A jib crane's two pivot brackets are bolted right through its column. I need the piece that the nuts pull against on the far side.

The column is a 140 mm square steel tube with a 6 mm wall. For each bracket, four steel tubes, 16 outside and 11 inside, are welded through it flush with both faces. Taking the column's centreline and the row nearer the pivot bearing as datum, they sit at ±45 mm across, in rows at 0 and 24 mm. The bolts are M10 x 180. Their heads bear on a 12 mm bracket plate; the lock nuts are 11.4 mm high. At full load the worst bolt is pulled with about 4 kN on top of its tightening. Indoor use, two per crane, 120 a year.

The four nuts need one stiff seat that bears on the column's wall as well as on the ends of the through tubes. A flat plate does that, so it is laser-cut from S235 and zinc-plated.

It is 8 mm thick. The bolts then clamp 12 + 140 + 8 = 160 mm, and the 11.4 mm nut leaves 8.6 mm of thread standing out, so the lock nut is fully engaged.

The outline is 164 x 55 mm with 4 mm corners. It spans the whole column face and runs 12 mm past it on each side. The holes are 11 mm, matching the tubes' bore, on the 90 x 24 pattern. The shortest distance from a hole's centre to an edge is 14 mm, which leaves 8.5 mm of steel beside the hole. No bends, threads or machined faces are needed.

The part in CadQuery (millimetres):

```python
"""Counter plate. The origin is on the column's centreline, 47 mm from the nearer bolt row on the pivot bearing's side; +Y points toward the bearing."""

import cadquery as cq

BRACKET_W = 164
BRACKET_H = 85
SHELF_T = 30
BRACKET_BOLTS = [(x, z) for z in (-47, -71) for x in (-45, 45)]
COUNTER_T = 8

top = -SHELF_T
t = COUNTER_T

result = (
    cq.Workplane("XY")
    .center(0, (top - BRACKET_H) / 2)
    .rect(BRACKET_W, BRACKET_H + top)
    .extrude(t)
    .edges("|Z")
    .fillet(4)
    .cut(cq.Workplane("XY").pushPoints(BRACKET_BOLTS).circle(5.5).extrude(t))
)
```
